- Outboard half of the skin of a tail boom that bends up into a fin. A matching inboard half meets it on the boom's middle plane. Glass tape 36 wide, laid in epoxy over the seam, joins them along the boom and up the fin's leading edge.
- Datum: y aft of the aircraft's nose, z up from the ground, in mm.
- Front end at y 1690: 140 wide, 148 high inside, against the engine nacelle.
- Fin: chord 510 at its foot and 290 at 450 above, raked 8°.
- Rudder: hinge 88 ahead of the trailing edge, rounded nose of 11.8 radius, 446 tall. The skin should cover the gap at its nose.
- A screw head of 10 diameter is reached from outside at y 2652, z 715.
- A cable runs outside between y 2765, z 632 and y 2748, z 773, through grommets for 12 mm holes.
- A tube inside, 45 × 1.5 in aluminium 7075-T6, takes the bending and carries the twist on into the nacelle, which the skin only butts against. Formers at y 1690, 1980 and 2260 tie tube and skin together. Fin side load of 250 N twists the boom by 85 N·m.
- Rain and sun; 30 a year.

This double-curved shell is about 1.25 m long, and at 30 a year a vacuum-forming tool is the cheap way to make it. Split on the middle plane, it lifts off the tool sideways with no undercut and is only 71 mm deep.

I use 1 mm polycarbonate, painted against the sun. The program draws it 1 mm throughout, but over the round boom the sheet stretches by half in forming, which leaves about 0.67 mm. If the closed skin took all the twist, the shear near y 2260, where it encloses about 9,100 mm², would be 85,000 / (2 × 9,100 × 0.67) = 7.0 MPa. The material bears that, but so thin a skin wrinkles at about 2 MPa between formers 280 apart.

So I don't count on the skin. The tube can take all the twist at 85,000 / (2 × 1,486 × 1.5) = 19 MPa, which is low for 7075. It is nearly five times as stiff in twist as the skin, which leaves the skin about 1.2 MPa.

The router cuts the rudder's bay 7 mm ahead of the hinge. The rudder's nose reaches 11.8 mm forward, so the skin laps it by nearly 5 mm. The bay's corner has a 3.5 mm radius.

A 13 mm hole lets the screw head through, and two 12 mm holes take the grommets. Left bare, the 13 mm hole would stay open 1.5 mm all round the head and let rain in, so a 25 mm disc of cloth tape closes it once the screw is tight. The disc laps the skin by 6 mm all round, and a new one goes on whenever the screw has been undone. The meeting edge stays plain.

CAD program (build123d, mm):

```python
"""Port outer tail half."""

import math
from functools import cache
from build123d import *

BOND, SEAM = 0.1, 0.15  # epoxy line between bonded pieces, and between the two halves of a thin skin
SKIN = 1
FLAP_RADIUS, FLAP_CHORD, WEDGE = 10.5, 88, 112  # nose inside the skin; hinge to trailing edge; straight run of the fixed skin
SHROUD = 7
FLAP_END_GAP = 2
LINK, HORN = 88, 38  # servo to hinge; length of servo arm and horn
POCKET = (66, 84)
POCKET_OFFSET = 17
FLAPS = {  # length, horn, hinges
    "Aileron": (1205, 70, (30, 410, 795, 1175)),
    "Elevator": (674, 337, (40, 230, 444, 634)),
    "Rudder": (446, 118, (25, 235, 421)),
}
SERVO = dict(case=(60, 30), below=38, above=12, shaft=16, holes=(70, 18), arm=HORN, link=LINK)
NACELLE_ROWS = [(885, 708, 560, 74), (905, 708, 560, 74), (1000, 704, 555, 75), (1110, 692, 551, 75), (1250, 690, 547, 75), (1500, 694, 544, 73), (1690, 697, 549, 70)]  # y, top, bottom, half width
BOOM_JOINT = NACELLE_ROWS[-1][0]
FIN_RAKE, FIN_TE = 8, (2934, 745)  # trailing edge at the rudder's foot
FIN_CHORD, FIN_TOP_CHORD, FIN_HIGH = 510, 290, 450
TAIL_ROWS = [  # boom bending up into the fin: y, z of the upper edge, y, z of the lower edge, half width, share of aerofoil
    (1690, 697, 1690, 549, 70, 0),
    (2000, 697, 2000, 565, 60, 0),
    (2200, 694, 2230, 578, 53, 0),
    (2310, 696, 2440, 591, 47, 0),
    (2358, 710, 2680, 601, 40, 0.05),
    (2385, 742, 2866, 610, 33, 0.3),
    (2404, 775, 2919, 665, 29, 0.75),
]
FIN_LEAD, FIN_LEAD_D = [(2748, 773), (2765, 632)], 12  # y, z: where the rudder lead leaves the fin and goes in again
TAILPLANE_Z = 715
TAIL_SPAR_Y = 2652
TAIL_SPAR_D = 25
TAIL_PIN_Y = 2778
TAIL_PIN_D = 12
TAIL_LOOM_Y = 2715


def tan(degrees):
    return math.tan(math.radians(degrees))


def heading(degrees):
    return math.cos(math.radians(degrees)), math.sin(math.radians(degrees))


def steps(start, end, count):
    return [start + (end - start) * k / count for k in range(count + 1)]


def fair(stations, rows):
    """A curve through the rows that never overshoots them."""
    runs = [b - a for a, b in zip(stations, stations[1:])]
    rates = [[(v - u) / h for u, v in zip(a, b)] for a, b, h in zip(rows, rows[1:], runs)]
    slopes = [rates[0], *([2 * p * q / (p + q) if p * q > 0 else 0 for p, q in zip(a, b)] for a, b in zip(rates, rates[1:])), rates[-1]]

    def at(station):
        k = max(0, min(sum(station >= s for s in stations) - 1, len(runs) - 1))
        h, t = runs[k], (station - stations[k]) / runs[k]
        return [(1 + 2 * t) * (1 - t) ** 2 * a + t * (1 - t) ** 2 * h * p + t * t * (3 - 2 * t) * b + t * t * (t - 1) * h * q for a, b, p, q in zip(rows[k], rows[k + 1], slopes[k], slopes[k + 1])]

    return at


def normal(surface, u, a, e=1e-4):
    return (surface(u + e, a) - surface(u - e, a)).cross(surface(u, a + e) - surface(u, a - e)).normalized()


def spline(points):
    return Edge.make_spline(points, parameters=list(range(len(points))))


def block(x0, x1, y0, y1, z0, z1):
    return Solid.make_box(abs(x1 - x0), abs(y1 - y0), abs(z1 - z0), Plane((min(x0, x1), min(y0, y1), min(z0, z1))))


def prism(face, half=1000):
    """The face, drawn out both ways along its normal."""
    way = face.normal_at() * half
    return Solid.extrude(face.translate(-way), way * 2)


def outline(corners):
    """A face from corners (x, y) or (x, y, radius)."""
    points = [Vector(*c[:2]) for c in corners]
    ends, edges = [], []
    for k, (corner, point) in enumerate(zip(corners, points)):
        back, ahead = (points[k - 1] - point).normalized(), (points[(k + 1) % len(points)] - point).normalized()
        run = corner[2] / tan(back.get_angle(ahead) / 2) if len(corner) > 2 else 0
        ends.append((point + back * run, point + ahead * run, -back))
    for k, (start, end, way) in enumerate(ends):
        edges += [Edge.make_line(ends[k - 1][1], start)] + ([Edge.make_tangent_arc(start, way, end)] if start != end else [])
    return facing_up(edges)


def facing_up(edges):
    face = Face(Wire(edges))
    return face if face.normal_at().Z > 0 else -face


def side_view(x=0):
    """Sketch in y and z."""
    return Plane((x, 0, 0), x_dir=(0, 1, 0), z_dir=(1, 0, 0))


def front_view(y=0):
    """Sketch in x and z."""
    return Plane((0, y, 0), x_dir=(1, 0, 0), z_dir=(0, -1, 0))


FLAP_ANGLE = math.degrees(math.asin(FLAP_RADIUS / FLAP_CHORD))


def tail_foil(chord, way=1):
    return chord, WEDGE, tan(FLAP_ANGLE)


def foil_height(foil, s):
    chord, run, slope = foil
    share = max(s, 0) / (chord - run)
    return slope * (math.sqrt(share) * (run * (1.5 - share / 2) + (chord - run) * (1 - share)) if share < 1 else chord - s)


def hinge_line(trailing_edge, along, aft):
    """A control surface's frame: x on the hinge, y toward the trailing edge."""
    along, aft = Vector(along).normalized(), Vector(aft).normalized()
    return Location(Plane(Vector(trailing_edge) - aft * FLAP_CHORD, x_dir=along, z_dir=along.cross(aft)))


RAKE_COS, RAKE_SIN = heading(FIN_RAKE)
FIN_UP, FIN_AFT = Vector(0, RAKE_SIN, RAKE_COS), Vector(0, RAKE_COS, -RAKE_SIN)
RUDDER = hinge_line(Vector(0, *FIN_TE) + FIN_UP * FLAP_END_GAP, FIN_UP, FIN_AFT)  # its z looks inboard on the port fin


def fin_chord(high):
    return FIN_CHORD + (FIN_TOP_CHORD - FIN_CHORD) * high / FIN_HIGH


def fin_cut(high):
    return Plane(Vector(0, *FIN_TE) + FIN_UP * high - FIN_AFT * fin_chord(high), x_dir=FIN_AFT, z_dir=FIN_UP)


def fin_row(high):
    nose = fin_cut(high).origin
    tail = nose + FIN_AFT * fin_chord(high)
    return nose.Y, nose.Z, tail.Y, tail.Z, TAIL_ROWS[-1][4], 1


TAIL_ALL = TAIL_ROWS + [fin_row(high) for high in (0, 30, 240, FIN_HIGH, FIN_HIGH + 120)]
TAIL_RUN = [sum((math.dist(a[:2], b[:2]) + math.dist(a[2:4], b[2:4])) / 2 for a, b in zip(TAIL_ALL[:k], TAIL_ALL[1:])) for k in range(len(TAIL_ALL))]
TAIL_LINES = fair(TAIL_RUN, TAIL_ALL)


def tail_share(row, a):
    """Part of the way from the upper to the lower edge; a sharp edge is reached a little before the half turn."""
    short = 1 - 0.04 * row[5]
    return (1 - math.cos(short * a)) / (1 - math.cos(short * math.pi))


def tail_point(u, a):
    row = TAIL_LINES(u)
    share, chord, oval = tail_share(row, a), math.dist(row[:2], row[2:4]), row[4] * math.sin(a)
    blade = math.copysign(1, a) * foil_height(tail_foil(chord), share * chord) if row[5] else 0
    return Vector(oval + row[5] * (blade - oval), row[0] + (row[2] - row[0]) * share, row[1] + (row[3] - row[1]) * share)


def boom_rings(surface, stations, ends, out, angles):
    """Points of the port half, so far outside the skin's inner face; the first and last ring lie in the end planes."""
    rings = []
    for u in stations:
        ring = [surface(u, a) - normal(surface, u, a) * out for a in angles]
        for k in (0, -1):
            rim = surface(u, -k * math.pi)
            ahead = surface(u + 0.01, -k * math.pi) - rim
            ring[k] = rim + Vector(0, -ahead.Z, ahead.Y).normalized() * out * (1 + 2 * k)
        rings.append(ring)
    for k, plane in zip((0, -1), ends):
        rings[k] = [p - plane.z_dir * (p - plane.origin).dot(plane.z_dir) for p in rings[k]]
    return rings


def tail_rings(out, more=0):
    stations = [*steps(0, TAIL_RUN[3], 20)[:-1], *steps(TAIL_RUN[3], TAIL_RUN[8], 60)[:-1], *steps(TAIL_RUN[8], TAIL_RUN[-2], 16)]
    angles = [math.pi * (0.8 * math.sin(t * math.pi / 2) + 0.2 * t) for t in steps(0, 1, 28)]  # closer toward the trailing edge
    return boom_rings(tail_point, [-more, *stations, stations[-1] + more] if more else stations, (front_view(BOOM_JOINT - more), fin_cut(0).offset(fin_top(more))), out, angles)


def fin_top(more):
    return (tail_point(TAIL_RUN[-2] + more, math.pi) - Vector(0, *FIN_TE)).dot(FIN_UP)


@cache
def boom_shell(rings):
    return Solid.make_loft([Wire([spline(a), Edge.make_line(a[-1], b[-1]), spline(b), Edge.make_line(b[0], a[0])]) for a, b in zip(rings(0), rings(SKIN))])


def through(place, d, reach=15):
    """A drill's body, to both sides of a plane."""
    return Solid.make_cylinder(d / 2, 2 * reach, place.offset(-reach))


def rounded(x0, x1, y0, y1, radius):
    return outline([(x0, y0, radius), (x1, y0, radius), (x1, y1, radius), (x0, y1, radius)])


def disc(x, y, d):
    return Pos(x, y) * Face(Wire.make_circle(d / 2))


def routed(blank, keep=None, waste=(), holes=()):
    """A formed blank, routed to its outline and drilled."""
    with BuildPart() as skin:
        add(blank)
        if keep:
            add(keep, mode=Mode.INTERSECT)
        if waste:
            add([prism(face) for face in waste], mode=Mode.SUBTRACT)
        if holes:
            add([through(place, d, 6 + d / 2) for place, d in holes], mode=Mode.SUBTRACT)
    return skin.part


def handed(part, side):
    return part if side > 0 else mirror(part, Plane.YZ)


SERVO_MIDDLE = -LINK - SERVO["shaft"]


def servo_pocket(kind):
    """In the control surface's frame."""
    x = FLAPS[kind][1] + POCKET_OFFSET
    return rounded(x - POCKET[0] / 2, x + POCKET[0] / 2, SERVO_MIDDLE - POCKET[1] / 2, SERVO_MIDDLE + POCKET[1] / 2, 6)


def tail_waste(inboard):
    """In y and z: the rudder's bay, and the holes of the inboard or the outboard half."""
    on_fin = Pos(RUDDER.position.Y, RUDDER.position.Z) * Rot(0, 0, -FIN_RAKE)
    bay = on_fin * rounded(-SHROUD, 150, -FLAP_END_GAP, FLAPS["Rudder"][0] + 80, 3.5)
    if inboard:
        ways = ((TAIL_SPAR_Y, TAIL_SPAR_D + 2), (TAIL_PIN_Y, TAIL_PIN_D + 2), (TAIL_LOOM_Y, 14))
        return [bay, on_fin * Rot(0, 0, 90) * servo_pocket("Rudder").mirror(Plane.XZ), *(disc(y, TAILPLANE_Z, d) for y, d in ways)]
    return [bay, disc(TAIL_SPAR_Y, TAILPLANE_Z, 13), *(disc(y, z, FIN_LEAD_D) for y, z in FIN_LEAD)]  # 25 mm of cloth tape closes the screw's hole


@cache
def make_tail_half(inboard, side=1):
    if side < 0:
        return handed(make_tail_half(inboard), side)
    return routed(boom_shell(tail_rings), block(SEAM / 2, 100, BOOM_JOINT + BOND, 3100, 0, 1400), [side_view().location * face for face in tail_waste(inboard)])


result = make_tail_half(False, 1)
```
